Ten times a year we need a shell that ties a wearer's left thigh to the powered bar on its outer side, with up to 440 N forward or backward when the hip drive peaks. The bar has two M5 threads on its centre line, about 172 and 93 mm above the knee axis and 80 mm apart along the bar, on which the shell must slide 40 mm down from its highest place and be clamped; the knee bends 110 degrees, so the space behind the thigh must stay free up to 85 mm above its axis. Between bar and shell lies a 3 mm bracket of aluminium 7075-T6, which has slots for the same screws and reaches 78 degrees round behind the thigh; a clamp plate lies inside the shell, under the screws' heads. The thigh, about 154 mm across near the top and 36 mm less 170 mm lower, wears an 8 mm washable liner and is closed in by two 38 mm straps on the inner side, where the other leg passes close.

The shell must be stiff toward the bar and open toward the other leg. It therefore wraps about 120 degrees each way from the outer side, and the straps close the rest. Alone it would be too weak: 440 N at 77 mm from the bar to the middle of the thigh is 34 N m, or 66 MPa in 3 mm of polypropylene 170 mm high on both sides of the bar, about twice its yield strength. When the shell pushes the thigh forward, the bracket behind it bears this bending, at about 190 MPa where it is 122 mm high beside the bar; 7075-T6 yields at about 500. When the shell pushes the thigh backward, the load comes on its front, where the bracket has no arm. One side of the shell then bears up to 133 MPa, four times its yield strength, and the straps can't be counted on to pass enough of the load to the rear. In this direction the shell as drawn misses the need. The bracket must get an arm in front too, as high beside the bar, which runs out between the fittings of the two straps. Until then the shell must not be worn under power, and never without the bracket.

It is 3 mm polypropylene, cut flat and bent hot over a form that tapers 6 degrees: 176 mm across outside at the top and about 140 at the foot. One form serves left and right thigh shells, and no mould is needed.

In front it is about 170 mm high, to spread the push. Behind it is cut off at 112 mm, so that even at its lowest it ends about 97 mm above the knee axis and clears the bent calf.

Two slots, 50.1 x 10.2 mm, run on 10 mm metal sleeves. That gives the 40 mm of travel, and the screws clamp through metal, not through plastic that creeps. The sleeves are as long as the shell is thick, so the screws grip the bracket and not the shell; the two rear rivets of the liner's tape go through the bracket too, and so hold the shell at its height. Four 4.2 mm holes take the straps' rivets and four the liner's tape; two 6 mm vents lie between the latter.

CAD program (build123d, mm):

```python
"""Left thigh shell: z runs up its axis from the rim, x outward to the bar, y to the rear.
At the shell's highest place the rim lies about 250 mm above the knee axis."""

import functools
import math
from collections import namedtuple
from build123d import *

def sin(degrees):
    return math.sin(math.radians(degrees))


def cos(degrees):
    return math.cos(math.radians(degrees))


def polar(radius, degrees):
    return radius * cos(degrees), radius * sin(degrees)


CUFF_AT, CUFF_TRAVEL, CUFF_SCREWS = 68, 40, [(0, -144), (0, -224)]
SHELL_T = 3
BEND_K = 0.5
CUFF_R, CUFF_TAPER, CUFF_CORNER_R, CUFF_FLAT, CUFF_H, CUFF_BACK_H = 88, 6, 50, 2, 170, 112
CUFF_FACES = (0, 42, 78, 114, 150)  # degrees round the thigh from its outer side
CUFF_STRAPS = {"upper": (41, 41), "lower": (120, 91)}  # below the shell's rim, in front and behind
CUFF_VENT, CUFF_VENT_D, CUFF_RIVETS = 72, 6, (42, 102)  # below the rim
SHELL_SLEEVE_D = 10
RIVET_HOLE = 4.2


def rounded(corners):
    """A face from corners (x, y) or (x, y, radius)."""
    points, ends, edges = [Vector(c[0], c[1]) for c in corners], [], []
    for k, (c, p) in enumerate(zip(corners, points)):
        a, b = (points[k - 1] - p).normalized(), (points[(k + 1) % len(points)] - p).normalized()
        half = math.radians(a.get_angle(b)) / 2
        if len(c) < 3 or not c[2] or half > 1.569:
            ends.append((p, p))
            continue
        ends.append((p + a * c[2] / math.tan(half), p + b * c[2] / math.tan(half)))
        edges.append(Edge.make_three_point_arc(ends[-1][0], p + (a + b).normalized() * c[2] * (1 / math.sin(half) - 1), ends[-1][1]))
    edges += [Edge.make_line(ends[k - 1][1], ends[k][0]) for k in range(len(ends)) if (ends[k - 1][1] - ends[k][0]).length > 1e-6]
    face = Face(Wire(edges))
    return face if face.normal_at().Z > 0 else -face


Bend = namedtuple("Bend", "start way angle radius length frame")


class Form:
    """The form over which a flat blank is bent: a chain of planes (point, normal) with an inner radius between each two.
    The blank's underside lies on them. Its x and y are those of the plane `base`, which is number `fixed` of the chain; the chain runs along `way`."""

    def __init__(self, planes, radii, thickness, base, fixed=0, way=(1, 0), k=BEND_K):
        self.thickness, self.base, self.fixed, self.k = thickness, base, fixed, k
        self.frames, self.bends = {fixed: base.location}, {}
        for step in (1, -1):
            onward = Vector(way) * step
            for j in range(fixed + step, len(planes) if step > 0 else -1, step):
                frame, radius = self.frames[j - step], radii[min(j, j - step)]
                point = self.flat(j - step, planes[j][0])
                normal = self.flat(j - step, Vector(planes[j][0]) + Vector(planes[j][1]).normalized()) - point
                across = Vector(normal.X, normal.Y).normalized()
                onward = across if across.dot(onward) > 0 else -across
                angle = math.atan2(-normal.dot(onward), normal.Z)
                setback = (radius + thickness * (angle > 0)) * math.tan(abs(angle) / 2)
                bend = Bend(point.dot(normal) / normal.dot(onward) - setback, onward, math.degrees(angle), radius, abs(angle) * (radius + k * thickness), frame)
                self.bends[j], self.frames[j] = bend, self.within(bend, 1)

    def flat(self, face, point):
        """Where a point of a face lies in the blank."""
        return (self.frames[face].inverse() * Pos(Vector(point))).position

    def axis(self, bend):
        height = bend.radius + self.thickness if bend.angle > 0 else -bend.radius
        return Axis(bend.way * bend.start + Vector(0, 0, height), bend.way.cross(Vector(0, 0, math.copysign(1, bend.angle))))

    def within(self, bend, share):
        """The blank's place at a share of the way through a bend."""
        axis = self.axis(bend)
        return bend.frame * Location(axis.position, axis.direction, abs(bend.angle) * share) * Pos(-axis.position - bend.way * bend.length * share)

    def section(self, blank, bend, share):
        middle, along = bend.way * (bend.start + bend.length * share), bend.way.cross(Vector(0, 0, 2000))
        ends = sorted((Vector(v) for v in blank.intersect(Edge.make_line(middle - along, middle + along)).vertices()), key=along.dot)
        up = Vector(0, 0, self.thickness)
        return [ends[0], ends[-1], ends[-1] + up, ends[0] + up]

    def fold(self, blank):
        """The blank as bent. Its holes lie between the bends."""
        middle, solids = blank.face(), []
        for step in (1, -1):
            rest, j = middle, self.fixed + step
            while j in self.bends:
                bend = self.bends[j]
                count = 10 + 2 * math.floor(bend.length / 15)
                shares = [n / count for n in range(count + 1)]
                cuts = [self.section(rest, bend, share) for share in shares]
                if all(abs((a - b).cross(bend.way).Z) < 1e-6 for cut in cuts for a, b in zip(cut, cuts[0])):
                    solids.append(bend.frame * Solid.revolve(Face(Wire.make_polygon(cuts[0])), abs(bend.angle), self.axis(bend)))
                else:
                    solids.append(Solid.make_loft([self.within(bend, share) * Wire.make_polygon(cut) for share, cut in zip(shares, cuts)]))
                before = rest.split(Plane(bend.way * bend.start, z_dir=bend.way), Keep.BOTTOM)
                rest = rest.split(Plane(bend.way * (bend.start + bend.length), z_dir=bend.way), Keep.TOP)
                if j - step == self.fixed:
                    middle = before
                else:
                    solids.append(bend.frame * Solid.extrude(before, (0, 0, self.thickness)))
                if j + step not in self.bends:
                    solids.append(self.frames[j] * Solid.extrude(rest, (0, 0, self.thickness)))
                j += step
        return (self.frames[self.fixed] * Solid.extrude(middle, (0, 0, self.thickness))).fuse(*solids, glue=True, tol=1e-4)


def folded(form, blank):
    with BuildPart() as part:
        add(form.fold(blank))
    return part.part


def cuff_face(turn, lift=0.0, below=0.0):
    """The face of the tapered shell that lies `turn` degrees round it, lifted outward, with its origin `below` the rim."""
    out = Vector(polar(1, turn))
    normal = out * cos(CUFF_TAPER) - Vector(0, 0, sin(CUFF_TAPER))
    face = Plane(out * (CUFF_R - CUFF_FLAT * (turn == 0)), Vector(polar(1, turn + 90)), normal)
    return Plane(face.from_local_coords((0, -below, lift)), face.x_dir, normal)


def cuff_sheet(count, inset, thickness, corners, ways=(1, -1)):
    """One layer of the left cuff. corners: (face, along it, below the rim, radius); the front is at negative turns."""
    turns = sorted({s * t for t in CUFF_FACES[:count] for s in ways})
    faces = [cuff_face(t, -inset) for t in turns]
    form = Form([(f.origin, f.z_dir) for f in faces], [CUFF_CORNER_R - inset] * (len(turns) - 1), thickness, cuff_face(0, -inset), turns.index(0))

    def spot(turn, along, below):
        p = form.flat(turns.index(turn), cuff_face(turn, -inset, below).from_local_coords((along, 0, 0)))
        return p.X, p.Y

    return form, rounded([(*spot(*c[:3]), c[3]) for c in corners]), spot


CUFF_SLOTS = [(0, y + CUFF_AT + CUFF_TRAVEL / 2) for _, y in CUFF_SCREWS]


def thigh_shell_sheet():
    _, vents, rivets, edge, _ = CUFF_FACES
    form, outline, spot = cuff_sheet(4, SHELL_T, SHELL_T, [
        (-edge, -6, 0, 16), (-edge, -12, CUFF_H - 12, 34), (-vents, -8, CUFF_H + 3, 150), (0, 5, CUFF_H + 2, 12), (vents, 16, CUFF_BACK_H, 20),
        (edge, 12, CUFF_BACK_H, 8), (edge, 6, 0, 16), (vents, 8, 0, 500), (-vents, -8, 0, 500)])  # cut high behind, so that the calf clears it at every setting
    with BuildSketch() as blank:
        add(outline)
        with Locations(CUFF_SLOTS):
            SlotOverall(CUFF_TRAVEL + SHELL_SLEEVE_D + 0.1, SHELL_SLEEVE_D + 0.2, rotation=90, mode=Mode.SUBTRACT)
        with Locations([spot(s * rivets, 0, below) for ends in CUFF_STRAPS.values() for s, below in zip((-1, 1), ends)]):
            Circle(RIVET_HOLE / 2, mode=Mode.SUBTRACT)
        with Locations([spot(s * vents, s, below) for s in (1, -1) for below in CUFF_RIVETS]):
            Circle(RIVET_HOLE / 2, mode=Mode.SUBTRACT)
        with Locations(spot(vents, 1, CUFF_VENT), spot(-vents, -1, CUFF_VENT)):
            Circle(CUFF_VENT_D / 2, mode=Mode.SUBTRACT)
    return form, blank.sketch


@functools.cache
def make_left_thigh_shell():
    return folded(*thigh_shell_sheet())


result = make_left_thigh_shell()
```
